- Covers a desk bin 96 mm wide. A small servo arm lifts it from below; it falls shut by its own weight.
- Datum: the pivot line, at mid-width.
- Side walls: inner faces at ±45 mm, 3 mm thick. Each ends in an ear of 7 mm radius round the pivot, with an 8 mm hole.
- The side walls' front edges are 83 mm ahead. Shut, the lid slopes down 10 degrees to the front and lies on 2 mm foam cushions on these walls' tops.
- Rear wall: inner face 2 mm behind the pivot, top 4.2 mm below it. A tongue 16 mm wide at its middle rises to 4.8 mm above the pivot; the open lid leans on it.
- Shut, its weight may press down with 0.5 N at most at the front edge.
- It must also lift by a fingertip at the front.
- One side wall is fitted after the lid; both can be removed.
- 1,000 a year, dry rooms, no tooling.

Laser-cut 3 mm MDF needs no tooling and keeps the lid light. It is 21 g, centred 45 mm from the pivot: 0.2 N x 45 = 9 N mm, or 0.1 N at the front edge, 92 mm away.

The laser cuts the pivot with the lid, so no hinge is bought. Two lugs, 6.5 x 3 mm, have a 7.2 mm diagonal and turn in the 8 mm holes. They reach 2 mm past the walls, and the ears trap them once both walls are on.

The lid's body clears each ear by 0.5 mm at the side and 0.8 mm in front. Ahead of the ears it widens to 100 mm and covers the walls' tops. The front edge overhangs them by 8 mm for a fingertip.

A notch 18.5 x 3 mm in the rear edge lets the lid turn past the tongue.

The model, in FreeCAD:

```python
"""Lid, drawn flat with its underside at z = 0 and its front toward -y.
The pivot line runs along x at y = 0, z = SHEET / 2; two lugs, part of the sheet, turn in the ears."""

import FreeCAD as App
import Part
from FreeCAD import Vector

SHEET = 3  # measured for each batch of MDF (2.8 to 3.2); the laser's kerf offset stays as it is
LEAD_IN = 0.4  # eases the lugs' corners into the ears' holes
INSIDE_W = 90
INNER_X = INSIDE_W / 2
EAR_R = 7
LUG_W = 6.5
LID_W = 100
LID_L = 95.5
LID_PLAY, LID_EAR_GAP = 0.5, 0.8  # beside each ear, and in front of it
LID_NOTCH_W, LID_NOTCH_D = 18.5, 3

# right half of the outline, from the notch round to the front corner
half = [
    Vector(LID_NOTCH_W / 2, LUG_W / 2 - LID_NOTCH_D, 0),  # round the tongue
    Vector(LID_NOTCH_W / 2, LUG_W / 2, 0),
    Vector(LID_W / 2 - LEAD_IN, LUG_W / 2, 0),
    Vector(LID_W / 2, LUG_W / 2 - LEAD_IN, 0),
    Vector(LID_W / 2, -LUG_W / 2 + LEAD_IN, 0),
    Vector(LID_W / 2 - LEAD_IN, -LUG_W / 2, 0),
    Vector(INNER_X - LID_PLAY, -LUG_W / 2, 0),  # round the ears
    Vector(INNER_X - LID_PLAY, -EAR_R - LID_EAR_GAP, 0),
    Vector(LID_W / 2, -EAR_R - LID_EAR_GAP, 0),
    Vector(LID_W / 2, LUG_W / 2 - LID_L, 0),
]
points = [Vector(-p.x, p.y, 0) for p in half] + half[::-1]
plan = Part.Face(Part.makePolygon(points + [points[0]]))
lid = plan.extrude(Vector(0, 0, SHEET))

result = lid
Part.show(result)
```
